A drone's folding arm is held open or folded by this slider, which a spring presses into notches of a cam on the fold axis. The cam is 9.9 mm across, from z 25.1 upward, with 90° notches whose apex is 3.2 mm from the axis and lies 0.35 mm to one side of the slider's centre line at rest. The slider runs in the arm, in a channel 5.5 mm wide from 6.4 to 13.2 mm from the axis and 3.4 mm wide nearer the cam, between a floor at z 23.4 and a roof at z 27.8; the spring, 3.4 mm across, starts at 8.5 mm and pushes with 19 to 28 N, and motor leads pass under the nose toward the fold, from the left side in half of the arms and from the right in the others. It must slide dry for the drone's life, 240,000 a year.

Sliding dry under 28 N against cam and channel calls for acetal, and the small shape moulds in one piece.

The nose is 3.2 mm wide with 45° flanks to match the notch. Its tip is cut to a 0.9 mm flat, so that a flank bears and never the tip. At rest the tip is 4.0 mm from the axis, and it climbs 0.95 mm to pass over the cam.

Behind the nose the body widens to 5.3 mm. That shoulder keeps the slider in the arm before the cam is in place. The rear is a fork with two 0.85 mm legs round the spring, which saves length because spring and guide share the same space.

Only the rear part reaches down to the floor. Its front is cut to a 45° wedge, which leaves the leads their way under the nose. A 0.7 mm bevel on the nose's upper edge lets the cam push it back at assembly.

CAD program (build123d, mm):

```python
"""Detent slider. A fork round the spring. Its nose lies in the cam's notch, above the leads, and its foot runs on the arm cover."""

import math
from build123d import *

THIN = 1.0
DRAFT = 1.0
PLAY = 0.2
GAP_Z0 = 22.2
GAP_Z1 = 29
CAM_Z = 25.1
NOTCH_X = 3.2
NOTCH_LEAD = 0.35
NOSE_W, NOSE_FLAT = 3.2, 0.9
NOSE_X = NOTCH_X + NOTCH_LEAD + NOSE_FLAT / 2
SLIDER_W, SLIDER_X, SLIDER_END, SLIDER_PLAY, FOOT_X = 5.3, 6.7, 12, 0.1, 5.5
SPRING_X = 8.5
SPRING_D = 3.4
ARM_Z0 = GAP_Z0 + PLAY
ARM_Z1 = GAP_Z1 - PLAY
ARM_ROOF = ARM_Z1 - THIN
ARM_FLOOR = ARM_Z0 + THIN
CUT = Mode.SUBTRACT


def rise(length, angle=DRAFT):
    return abs(length) * math.tan(math.radians(angle))


def wedge(x0, x1, y0, y1, root, tip, draft=0.7):
    """A block that is x0..x1 by y0..y1 at z = tip and widens by its draft toward z = root."""
    grow = rise(tip - root, draft)
    ends = [Wire.make_polygon([(x0 - g, y0 - g, z), (x1 + g, y0 - g, z), (x1 + g, y1 + g, z), (x0 - g, y1 + g, z)]) for z, g in ((root, grow), (tip, 0))]
    return Solid.make_loft(ends, ruled=True) if draft else Solid.make_box(x1 - x0, y1 - y0, abs(tip - root), Plane((x0, y0, min(root, tip))))


def rib(x0, x1, y0, y1, root, tip, draft=0.7, mode=Mode.ADD):
    add(wedge(*sorted((x0, x1)), *sorted((y0, y1)), root, tip, draft), mode=mode)


def block(x0, x1, y0, y1, z0, z1, mode=Mode.ADD):
    rib(x0, x1, y0, y1, z0, z1, 0, mode)


def funnel(z, apex, start, end, half):
    """A strip along the arm, from start to end, whose corners at the fold are cut off at 45 degrees toward the apex."""
    with BuildSketch(Plane.XY.offset(z)) as outline:
        Polygon((start, apex - start), (apex + half, -half), (end, -half), (end, half), (apex + half, half), (start, start - apex), align=None)
    return outline.sketch


half, flank, top = SLIDER_W / 2, (NOSE_W - NOSE_FLAT) / 2, ARM_ROOF - SLIDER_PLAY
with BuildPart() as slider:
    with BuildSketch(Plane.XY.offset(CAM_Z)):
        Polygon((NOSE_X, 0), (SLIDER_END, 0), (SLIDER_END, half), (SLIDER_X, half), (SLIDER_X, NOSE_W / 2), (NOSE_X + flank, NOSE_W / 2), (NOSE_X, NOSE_FLAT / 2), align=None)
        mirror(about=Plane.XZ)
    extrude(amount=top - CAM_Z, dir=(0, 0, 1))
    with BuildSketch(Plane.XZ):  # lead-in for the cam
        Polygon((NOSE_X, top - 0.7), (NOSE_X + 0.7, top), (NOSE_X, top), align=None)
    extrude(amount=half, both=True, mode=CUT)
    extrude(funnel(CAM_Z, FOOT_X, FOOT_X + 0.5, SLIDER_END, half), CAM_Z - ARM_FLOOR - SLIDER_PLAY, dir=(0, 0, -1))
    block(SPRING_X, SLIDER_END, -SPRING_D / 2 - SLIDER_PLAY, SPRING_D / 2 + SLIDER_PLAY, ARM_FLOOR, top, mode=CUT)

result = slider.part
```
